Customers lead a hose bundle, up to 50 mm thick, across the top of our robot's forearm. Give it a guide on the arm's side.

The seat is an upright milled pad, 94 mm long and 24 mm high. Its middle is the datum, with x forward and y up. Two M6 threads lie at x = ±30, 14 mm deep. The bundle passes square to the pad's face, about 98 mm up, over the forearm's smooth crown at 69 mm. Above the pad the forearm's side falls back, so there is free space behind.

Hoses drag and twist as the wrist moves: allow 300 N along the bundle. They mustn't be cut. 300 a year.

A closed ring keeps the bundle in at every pose of the arm. It is milled from 12 mm 6061 plate: light on a moving forearm, and free of tooling cost at this number.

The 76 mm hole has its centre 98 mm above the screws and 9 mm forward. A 50 mm bundle in its middle clears the crown by 98 - 25 - 69 = 4 mm and has 13 mm all round to slide and twist; a slack one rests on the smooth crown. A chamfer of 0.5 mm in front and an edge broken by hand behind would be too sharp for hoses that drag and twist under 300 N, and would cut into them. So both edges are rounded to a radius of 5 mm, which leaves 2 mm of straight bore between them; the plate is turned over to mill the rear one. At least 18 mm of metal surrounds the bore, and 13 mm is left beside the roundings at both faces.

The foot is milled down to 9 mm, and counterbores sink the M6 heads below the ring's front face. At the pad's top edge 300 N on an 86 mm lever bends a section of 119 x 9 mm with 16 MPa, which is low. A small nose on the rear edge completes the outline.

CAD program (CadQuery, mm):

```python
"""Large cable ring."""

import cadquery as cq

CLEARANCE = {3: 3.4, 4: 4.5, 5: 5.5, 6: 6.6, 8: 9, 10: 11, 12: 13.5, 16: 17.5}
COUNTERBORE = {5: 10, 6: 11, 8: 15, 10: 18, 12: 20, 16: 26}
RING_SCREW_PITCH, RING_T = 60, 12


def outline_of(points):
    """A polygon's sketch; a third number rounds that corner."""
    corners = [p[:2] for p in points]
    sketch = cq.Sketch().polygon([*corners, corners[0]])
    for x, y, radius in points:
        sketch = sketch.reset().vertices(cq.selectors.NearestToPointSelector((x, y, 0))).fillet(radius)
    return sketch.reset()


RING_SPOTS = [(-RING_SCREW_PITCH / 2, 0), (RING_SCREW_PITCH / 2, 0)]

# Measured from the middle between its two screws.
CENTRE = (9, 98)
BORE = 76
OUTLINE = [(-54, -20, 4), (48, -20, 4), (68, 18, 8), (78, 52, 10), (58, 154, 46), (-44, 154, 48), (-48, 104, 7), (-64, 96, 6), (-50, 82, 7), (-54, 30, 10)]
STEP = 33
RING_STEP = 3
RING_EDGE_R = 5  # on both edges of the hole, so that they don't cut the hoses

part = cq.Workplane("XY").placeSketch(outline_of(OUTLINE)).extrude(RING_T)

step = (
    cq.Workplane("XY", origin=(0, -50, RING_T - RING_STEP))
    .box(200, STEP + 50, RING_STEP, centered=(True, False, False))
)
top = cq.Workplane("XY", origin=(0, 0, RING_T))

result = (
    part.cut(step)
    .copyWorkplane(top)
    .pushPoints([CENTRE])
    .hole(BORE)
    .copyWorkplane(top)
    .pushPoints(RING_SPOTS)
    .cboreHole(CLEARANCE[6], COUNTERBORE[6], RING_STEP + 4)
    .edges("%CIRCLE")
    .filter(lambda e: abs(e.radius() - BORE / 2) < 0.01)
    .fillet(RING_EDGE_R)
)
```
